Datum: centre of the aircraft, z = 0 at the frame's underside, y aft, depths downward.

- Houses the cell of a 70 g toy quadcopter and closes the frame from below.
- Frame: 1.1 mm pilot holes in the feet of its posts, at (±16.7, ±15); locating holes of 1.8 mm at (±9, 0); four windows in its floor, at x ±(4.4 to 11.2) and y ±(4.4 to 12.5), for the power button, the flight board's pigtail and air.
- Pigtail: comes down at (9.2, -5.3). Its socket and the cell's plug, mated 11.5 × 4.5 × 5.9 mm, are stowed ahead of the cell.
- Cell: 25 × 37 × 7.5 mm, 13.5 g, centred at y 17.5; its leads leave forward.
- Power button: 3.4 mm across, at (-7.6, -9.5), reaching 8.7 mm down. A lamp shines down at (0, -8.8).
- Door, from below: two tongues, 12.95 to 13.95 mm to either side of the middle, reach 2.5 mm beyond the inner face of the rear wall at depths of 4 to 6.6 mm; an M2 screw at (0, -19.1), undone for every charge, needs a thread whose lower end is 4 mm down.
- Room: a motor pod behind begins at y 39; the ground is 17 mm down. Beside the bay's corners the airframe's foam hangs 3.5 mm down, from x ±15.5 outward and from y ±18.5 to ±38.
- Fall of 1.5 m with the cell in. One side action at most.
- 100,000 a year.

This is a box open below, moulded in PP with 0.8 mm walls, 30 mm wide, 60.8 mm long and 10 mm deep. Its rear wall ends at y 37.8, clear of the pod. The roof runs out into four ears under the frame's screw holes, and two 1.6 mm pegs locate it.

Two stops ahead of the cell leave 39 mm for its 37 mm. They have ramps to lead it in, and a gap between them for the leads. Each stop is tied to the side wall above the door.

A tube with a 3.7 mm bore surrounds the button and keeps side knocks and loose leads off it. At the front a 5.8 mm boss takes a pressed brass M2 insert, since a door opened for every charge would soon wear out a thread in PP.

The door's slots in the rear wall are the only features across the draw, so one slide forms both. Two braced skids stand beside the bay.

The part in FreeCAD (millimetres):

```python
"""Lower cover. Here z runs upward and the frame's underside, the brief's z = 0, is at z = 26."""

import math
import FreeCAD as App
import Part
from FreeCAD import Vector

BELLY_Z = 26
DRAFT = 1
WALL = 0.8
POST_X = 16.3
POST_Y = 15
WINDOW_X, WINDOW_Y = (4.4, 11.2), (4.4, 12.5)  # the frame's windows: the roof repeats three, for the pigtail and air, and the button's tube takes the fourth corner
LOWER_SCREW_X = 16.7  # in the posts' feet, for the lower cover
PEG_X, PEG_D = 9, 1.6  # locate the lower cover
SCREW_CLEAR = 1.6
INSERT_D = 3
BAY_X, BAY_Y, BAY_Z = 15, (-23, 37.8), 16
SKID, SKID_D, SKID_Z = (19.2, 12), 3, 15
SKID_WEB_Z, SKID_BRACE = 18.5, 45  # a web and a slanted brace tie each skid to the bay
DOOR_T = 1
DOOR_RIM_Z = 22
TONGUE_Z = 19.4
DOOR_SCREW_Y = -19.1
INSERT_BOSS_D = 5.8
STEM_GUIDE_D, STEM_GUIDE_Z, STEM_PLAY = 5.3, 20, 0.3  # a tube keeps side knocks and the leads off its stem
LAMP_HOLE_D = 2.4
CELL_Y = 17.5
CELL_ROOM = 39
CELL_STOP_X, CELL_STOP_Z, CELL_STOP_T = (3, 12.6), 19, 1.2
SWITCH_AT = (-7.6, -9.5)
SWITCH_STEM_D = 3.4
LAMP_AT = (0, -8.8)


def stack(*levels):
    """A solid with flat sides through polygons: (z, points) from below to above."""
    wires = [Part.makePolygon([Vector(x, y, z) for x, y in points + points[:1]]) for z, points in levels]
    return Part.makeLoft(wires, True, True)


def inset(points, by):
    """An oblong with each edge moved inward."""
    (x0, y0), (x1, y1) = points[0], points[2]
    return oblong(x0 + by, x1 - by, y0 + by, y1 - by)


def oblong(x0, x1, y0, y1):
    return [(x0, y0), (x1, y0), (x1, y1), (x0, y1)]


def lean(height, angle=DRAFT):
    return height * math.tan(math.radians(angle))


def post_places():
    return [(sx * POST_X, sy * POST_Y) for sx in (1, -1) for sy in (1, -1)]


def cone(x, y, z0, z1, d, widest, angle=DRAFT):
    """A drafted round from z0 up to z1 that is d across at its widest end, "top" or "foot"."""
    radii = (d / 2 - lean(z1 - z0, angle), d / 2)
    return Part.makeCone(*(radii if widest == "top" else radii[::-1]), z1 - z0, Vector(x, y, z0))


def bore(x, y, z0, z1, d):
    return Part.makeCylinder(d / 2, z1 - z0, Vector(x, y, z0))


def lead_in(x, y, z, d, into, size=0.3):
    """The chamfer at the mouth of a hole that runs from z up (+1) or down (-1)."""
    return Part.makeCone(d / 2 + size, d / 2 - 0.1, size + 0.1, Vector(x, y, z), Vector(0, 0, into))


def round_oblong(x0, x1, y0, y1, z, r):
    """The outline of an oblong with round corners."""
    arcs = []
    for (x, y), start in zip(inset(oblong(x0, x1, y0, y1), r), (180, 270, 0, 90)):
        angles = [math.radians(start + a) for a in (0, 45, 90)]
        arcs.append([Vector(x + r * math.cos(a), y + r * math.sin(a), z) for a in angles])
    edges = []
    for k, arc in enumerate(arcs):
        edges.append(Part.Arc(*arc).toShape())
        edges.append(Part.LineSegment(arc[2], arcs[(k + 1) % 4][0]).toShape())
    return Part.Wire(edges)


def tub(x0, x1, y0, y1, z0, z1, corner, widest="top", angle=DRAFT):
    """A drafted block with round corners, of the given size at its widest end."""
    rims = []
    for z in (z0, z1):
        less = lean(z1 - z if widest == "top" else z - z0, angle)
        rims.append(round_oblong(x0 + less, x1 - less, y0 + less, y1 - less, z, corner - less))
    return Part.makeLoft(rims, True, True)


def ear_bar(x, y, d, z):
    """A flat bar with round ends, centred at -x and x."""
    r = d / 2
    wire = Part.Wire([
        Part.LineSegment(Vector(-x, y - r, z), Vector(x, y - r, z)).toShape(),
        Part.Arc(Vector(x, y - r, z), Vector(x + r, y, z), Vector(x, y + r, z)).toShape(),
        Part.LineSegment(Vector(x, y + r, z), Vector(-x, y + r, z)).toShape(),
        Part.Arc(Vector(-x, y + r, z), Vector(-x - r, y, z), Vector(-x, y - r, z)).toShape(),
    ])
    return Part.Face(wire).extrude(Vector(0, 0, WALL))


def window(sx, sy, z0, z1):
    return tub(*sorted(sx * x for x in WINDOW_X), *sorted(sy * y for y in WINDOW_Y), z0, z1, 1)


def lower_screws():
    return [(math.copysign(LOWER_SCREW_X, x), y) for x, y in post_places()]


def door_slots(y1):
    """Through the bay's rear corners, for the door's tongues."""
    outer, y0 = BAY_X - WALL - 0.1, BAY_Y[1] - 2.2
    width, z0 = DOOR_T + 0.35, TONGUE_Z - 0.1
    return [Part.makeBox(width, y1 - y0, DOOR_RIM_Z + 0.35 - z0, Vector(x, y0, z0)) for x in (outer - width, -outer)]


def cell_stop(side):
    """A wall ahead of the cell with a ramp that leads it in; it joins the bay's side above the door."""
    face, top, ramp = CELL_Y - CELL_ROOM / 2, BELLY_Z - 0.3, 1.5

    def span(outer, less=0.0):
        return oblong(*sorted((side * CELL_STOP_X[0], side * outer)), face - CELL_STOP_T, face - less)

    wall = stack((CELL_STOP_Z, inset(span(CELL_STOP_X[1], 0.5), 0.08)), (CELL_STOP_Z + ramp, inset(span(CELL_STOP_X[1]), 0.06)), (top, span(CELL_STOP_X[1])))
    tie = inset(span(BAY_X - 0.2), 0.1)
    return wall.fuse(stack((DOOR_RIM_Z + 0.4, inset(tie, 0.04)), (top, tie)))


def skid(side):
    """A skid's foot, with the cone's seam on its outer side, clear of the web and the brace."""
    foot = cone(side * SKID[0], SKID[1], SKID_Z, BELLY_Z - WALL, SKID_D + 0.2, "top")
    if side < 0:
        foot.rotate(Vector(-SKID[0], SKID[1], 0), Vector(0, 0, 1), 180)
    return foot


def skid_brace(side):
    """The slanted brace from a skid to the bay."""
    reach = (SKID[0] - BAY_X + 2 * WALL) / math.cos(math.radians(SKID_BRACE))
    brace = tub(*sorted((-side * reach, 0)), -0.5, 0.5, SKID_WEB_Z, BELLY_Z, 0.3, angle=0.6)
    brace.rotate(Vector(0, 0, 0), Vector(0, 0, 1), side * SKID_BRACE)
    brace.translate(Vector(side * SKID[0], SKID[1], 0))
    return brace


def make_lower_cover():
    """The cell's bay, open below, with four ears under the frame's posts."""
    roof, inner = BELLY_Z - WALL, BAY_X - WALL
    cover = tub(-BAY_X, BAY_X, *BAY_Y, BAY_Z, BELLY_Z, 2.2, angle=0.6)
    ears = [ear_bar(LOWER_SCREW_X, y, 4.8, roof) for y in (POST_Y, -POST_Y)]
    ears.append(ear_bar(SKID[0], SKID[1], SKID_D + 1, roof))
    cover = cover.multiFuse(ears).removeSplitter()

    for shape in (
        *(skid(side) for side in (1, -1)),
        tub(-SKID[0], SKID[0], SKID[1] - 0.5, SKID[1] + 0.5, SKID_WEB_Z, roof + 0.3, 0.3, angle=0.6),
        *(skid_brace(side) for side in (1, -1)),
    ):
        cover = cover.fuse(shape).removeSplitter()
    cover = cover.cut(tub(-inner, inner, BAY_Y[0] + WALL, BAY_Y[1] - WALL, BAY_Z, roof, 1.1, "foot", 0.6))

    for shape in (
        cone(0, DOOR_SCREW_Y, DOOR_RIM_Z, roof + 0.5, INSERT_BOSS_D, "top", 0.6),
        tub(-INSERT_BOSS_D / 2 + 0.3, INSERT_BOSS_D / 2 - 0.3, BAY_Y[0] + 0.4, DOOR_SCREW_Y, DOOR_RIM_Z, roof + 0.5, 0.3, angle=0.6),
        cone(*SWITCH_AT, STEM_GUIDE_Z, roof + 0.5, STEM_GUIDE_D, "top", 0.6),
        *(cell_stop(side) for side in (1, -1)),
        *(cone(x, 0, BELLY_Z, BELLY_Z + WALL, PEG_D, "foot", 5) for x in (PEG_X, -PEG_X)),
    ):
        cover = cover.fuse(shape)
    cover = cover.removeSplitter()

    for shape in (
        *(window(sx, sy, roof, BELLY_Z) for sx, sy in ((1, -1), (1, 1), (-1, 1))),
        cone(*SWITCH_AT, STEM_GUIDE_Z, BELLY_Z, SWITCH_STEM_D + STEM_PLAY, "top", 0.6),
        lead_in(*SWITCH_AT, BELLY_Z, SWITCH_STEM_D + STEM_PLAY, -1),
        bore(0, DOOR_SCREW_Y, DOOR_RIM_Z, BELLY_Z, INSERT_D),
        lead_in(0, DOOR_SCREW_Y, DOOR_RIM_Z, INSERT_D, 1, 0.2),
        bore(*LAMP_AT, roof, BELLY_Z, LAMP_HOLE_D),
        *(bore(x, y, roof, BELLY_Z, SCREW_CLEAR) for x, y in lower_screws()),
        *door_slots(BAY_Y[1] + 1),
    ):
        cover = cover.cut(shape)
    return cover.removeSplitter()


result = make_lower_cover()
Part.show(result)
```
